This part hangs a rack drive from the front of a sliding table. 12 a year. Datum: centre of the table joint; y along the travel, the drive toward -y; mm.

- Table bar on top: M12 screws at x 0, ±85, y ±35; 16 mm dowels at x ±95.
- Drive axis (80, -268): an 80 mm nose and, 110 further toward +y and 12.7 toward -x, a second pinion, 42 over its teeth, pass down through. The unit shifts 5 sideways into mesh. M10 screws at ±60, ±80 from the axis; M8 at x 170, y -268 ±20.
- Strikers, 68 wide, on the edges y = -372 and -68 at x ±215, two M6 each, 12 either side of the striker's middle and 20 below the top face.
- Housing: 2 mm skirts, 480 over the outside, 30 deep; M6 at y -320 and -120, 15 below the top face.
- Switch flag below: M6 from above at x 170 and 195, y -190.
- Earth screw M6 at (-120, -330).
- Drive force 7.4 kN, 88 below the top face.

All the force leaves through the table joint, so the plate is a 480 x 304 mm deck with a 240 mm wide tongue under the table's bar. The narrow tongue leaves the rear edge free for the strikers. The drive force acts 68 mm below mid-thickness; its 0.5 kN m gives only 8 MPa in a 40 mm tongue. I keep 40 mm for a stiff mesh and for threads in the edges.

One slot, 94 mm wide with centres 95 mm apart, passes both pinions and leaves 7 mm beside the nose for the shift into mesh. The sides are rebated 2.25 mm over the top 31 mm, so the housing's skirts end flush.

The plate is flame-cut from S355 and faced on both sides. Its holes and side rebates are then machined, with the dowel holes reamed.

The part in build123d (millimetres):

```python
"""Drive plate. The centre of the table joint is at x = 0, y = -90 here; z = 0 is the underside."""

from build123d import *

def both(size):
    return (-size, size)


def grid(xs, ys):
    return [(x, y) for x in xs for y in ys]


TAP_DRILL = {5: 4.2, 6: 5, 8: 6.8, 10: 8.5, 12: 10.2, 16: 14, 20: 17.5, 24: 21}
CLEARANCE = {5: 5.5, 6: 6.6, 8: 9, 10: 11, 12: 13.5, 16: 17.5, 20: 22}
COUNTERBORE = {6: (11, 7), 8: (15, 9), 10: (18, 11), 12: (20, 13)}  # diameter, depth
THREAD_DEPTH = {6: 16, 8: 20, 10: 24, 12: 26, 16: 28}  # in this plate
DOWEL, DOWEL_L, LEAD_IN = 16, 30, 0.5
DOWEL_DEPTH, DOWEL_VENT, DRILL_POINT = DOWEL_L / 2 + 0.5, 8, 118
BEAM_TUBE = (120, 200, 8, 16)
SQUARE_TUBE = (120, 120, 8, 16)
GUIDE = {
    45: dict(rail=(45, 38), pitch=105, screw=12, head=(20, 17), block=(187, 120, 60), body=140, waist=86, gap=8, flange=22, holes=(80, 100), thread=12, pad=(70, 20), bar=25),
    35: dict(rail=(34, 29), pitch=80, screw=8, head=(14, 12), block=(112, 100, 48), body=84, waist=70, gap=7.5, flange=18, holes=(62, 82), thread=10, pad=(60, 16), bar=20),
}
SHOULDER = 5
PLATE_T, FLANGE_T = 40, 20
BEAM_Z = 650
UPPER_SEAT = BEAM_Z + BEAM_TUBE[1] + GUIDE[35]["pad"][1]
UPPER_TOP = UPPER_SEAT + GUIDE[35]["block"][2] - SHOULDER + PLATE_T
MOUNT_SCREWS = grid(both(80), both(60))
OPENING = (95, 94)  # slot for both pinions: between centres, width
ADJUSTER_Y = -90
ADJUSTER_SCREWS = both(20)
STRIKER_SCREWS = grid(both(12), [15])
SLIDE_STRIP = (56, 280, 2)
FOOT_Z = UPPER_TOP + SLIDE_STRIP[2]
BRIDGE_Z = FOOT_Z + FLANGE_T
CROSS_BUFFER_X = 215
CROSS_BUFFER_Z = 1115
CROSS_SEAT = BRIDGE_Z + SQUARE_TUBE[1] + GUIDE[35]["pad"][1]
TABLE_Z = CROSS_SEAT + GUIDE[35]["block"][2] - SHOULDER  # underside of the table's bar, above the floor
NOSE_BEARER, NOSE_BOLTS, NOSE_DOWELS = (440, 120, 25), grid((-85, 0, 85), both(35)), grid(both(95), [0])
HOUSING_W = 480
HOUSING_D = 300
HOUSING_T = 2
HOUSING_Y = -460
HOUSING_SKIRT = 30
HOUSING_SCREWS = both(100)
PLATE_EARTH = (-120, -420)
DRIVE_PLATE_Y, TONGUE_W, REBATE = (-462, -158, -30), 240, (HOUSING_T + 0.25, HOUSING_SKIRT + 1)
CROSS_DRIVE, CROSS_FLAG = (80, -358), (230, -280)
FLAG_SCREWS = (35, 60)
X, Y, Z = Vector(1, 0, 0), Vector(0, 1, 0), Vector(0, 0, 1)
HANG = (Align.CENTER, Align.CENTER, Align.MAX)


def at(x, y, z, up=Z, along=X):
    return Plane((x, y, z), x_dir=Y if abs(up.dot(along)) > 0.9 else along, z_dir=up).location


def over(points, z, up=Z):
    return [at(x, y, z, up) for x, y in points]


def on_each(spots, points, z=0):
    return [spot * place for spot in spots for place in over(points, z)]


def holes(points, z, d, depth=None):
    with Locations(*[(x, y, z) for x, y in points]):
        Hole(d / 2, depth)


def tapped(points, z, d, depth=None):
    """Drilled through, and threaded to a depth."""
    holes(points, z, TAP_DRILL[d])
    holes(points, z, d, depth or THREAD_DEPTH[d])


def edge_taps(spots, d):
    """Blind threads in a plate's edge."""
    with Locations(*spots):
        Hole(TAP_DRILL[d] / 2, THREAD_DEPTH[d] + 4)
        Hole(d / 2, THREAD_DEPTH[d])


def counterbored(points, z, d):
    holes(points, z, CLEARANCE[d])
    holes(points, z, *COUNTERBORE[d])


def dowel_holes(points, z, up=1):
    """H7, half a dowel deep, so that two of them shut it in; the vent lets a punch through."""
    faces = [Plane((x, y, z), z_dir=(0, 0, up)) for x, y in points]
    with Locations(*faces):
        CounterSinkHole(DOWEL / 2, DOWEL / 2 + LEAD_IN, DOWEL_DEPTH, 90)
    with Locations(*[face.offset(-DOWEL_DEPTH) for face in faces]):
        CounterSinkHole(DOWEL_VENT / 2, DOWEL / 2, counter_sink_angle=DRILL_POINT)


def shifted(points, origin, turn=0):
    spots = [Vector(x, y).rotate(Axis.Z, turn) + Vector(*origin) for x, y in points]
    return [(p.X, p.Y) for p in spots]


def carriage_holes(drive, turn, flag, flag_turn):
    """Places of the tapped holes for the drive unit's plate and its adjuster, and of the flag's screws."""
    return (shifted(MOUNT_SCREWS, drive, turn), shifted(grid(ADJUSTER_SCREWS, [ADJUSTER_Y]), drive, turn),
            shifted(grid([0], [-s for s in FLAG_SCREWS]), flag, flag_turn))


def drive_seat(drive, turn, flag, flag_turn):
    mount, adjuster, flag_screws = carriage_holes(drive, turn, flag, flag_turn)
    with BuildSketch() as opening:
        with Locations(*shifted([(OPENING[0] / 2, 0)], drive, turn)):
            SlotCenterToCenter(*OPENING, rotation=turn)
    extrude(opening.sketch, PLATE_T, mode=Mode.SUBTRACT)
    tapped(mount, PLATE_T, 10)
    tapped(adjuster, PLATE_T, 8)
    counterbored(flag_screws, PLATE_T, 6)


NOSE_Y = DRIVE_PLATE_Y[2] - NOSE_BEARER[1] / 2
TONGUE_TAPS, TONGUE_DOWELS = (shifted(points, (0, NOSE_Y)) for points in (NOSE_BOLTS, NOSE_DOWELS))
HOUSING_TAPS = [at(side * HOUSING_W / 2, HOUSING_Y + HOUSING_D / 2 + y, PLATE_T - HOUSING_SKIRT / 2, side * X) for side in (-1, 1) for y in HOUSING_SCREWS]
CROSS_STRIKERS = [at(x, y, CROSS_BUFFER_Z - TABLE_Z + PLATE_T, end * Y, -end * X) for end, y in zip((-1, 1), DRIVE_PLATE_Y) for x in both(CROSS_BUFFER_X)]

front, back, tongue = DRIVE_PLATE_Y
with BuildPart() as part:
    with BuildSketch() as outline:
        with Locations((0, front)):
            Rectangle(HOUSING_W, back - front, align=(Align.CENTER, Align.MIN))
            Rectangle(TONGUE_W, tongue - front, align=(Align.CENTER, Align.MIN))
        fillet(outline.vertices(), 5)
    extrude(amount=PLATE_T)
    drive_seat(CROSS_DRIVE, 90, CROSS_FLAG, -90)
    tapped(TONGUE_TAPS, PLATE_T, 12)
    dowel_holes(TONGUE_DOWELS, PLATE_T)
    tapped([PLATE_EARTH], PLATE_T, 6)
    for x in both(HOUSING_W / 2):
        with Locations((x, 0, PLATE_T)):
            Box(2 * REBATE[0], -3 * front, REBATE[1], align=HANG, mode=Mode.SUBTRACT)
    edge_taps(HOUSING_TAPS + on_each(CROSS_STRIKERS, STRIKER_SCREWS), 6)

result = part.part
```
